- A one-way valve: it lets dusty air up into a dust container and keeps the dust in when the fan stops or the container is carried.
- Datum: centre of the flat, level seat on top of the inlet duct; y forward, in mm.
- Seat: 67.6 × 17.6, with round ends.
- Opening in the seat: 57 × 7, with round ends, centred at y −3.
- Air rises through it at about 2.3 L/s. The fan gives 400 Pa in all, and the valve may use no more than 100 Pa of that.
- Free height above the seat: 18.
- Sand, hair and crumbs pass it. It must close by itself.
- Quantity: 100,000 a year.

With so little pressure to spend, a hinged plate with a pin would be stiff and would clog. A thin film that bends is its own hinge.

The flap is 0.05 mm PET, 67 × 17 mm with round ends, so it stays just inside the seat's edge. It is glued down only along its front 3 mm. The remaining 14 mm are free to bend and cover the opening with 2 mm to spare at the rear and over 4 mm at the ends.

As a cantilever loaded over the opening, with a modulus of 4 GPa, the film lifts about 4 mm at its free edge under 60 Pa. Twice the thickness would be eight times as stiff. When the air stops, the film springs flat again, and dust lying on it holds it shut.

Die cutting from film gives a clean edge that lies flat.

The model, in build123d:

```python
"""Inlet flap."""

from build123d import *

ORIGIN = (0, 0)
DRAFT = 1
FLAP_L = 67
FLAP_W = 17
FLAP_T = 0.05


def slot(length, width, at=ORIGIN, grow=0, angle=0):
    with BuildSketch() as s:
        with Locations(at):
            SlotOverall(length + 2 * grow, width + 2 * grow, rotation=angle)
    return s.sketch


def pad(sketch, z0, z1, draft=DRAFT, mode=Mode.ADD):
    """Extrudes a sketch from its root at z0 up or down to z1; it narrows by the draft."""
    prism = extrude(sketch, amount=abs(z1 - z0), dir=(0, 0, 1), taper=draft, mode=Mode.PRIVATE)
    add(Pos(0, 0, z0) * (prism if z1 > z0 else prism.mirror(Plane.XY)), mode=mode)


with BuildPart() as p:
    pad(slot(FLAP_L, FLAP_W), 0, FLAP_T, 0)

result = p.part
```
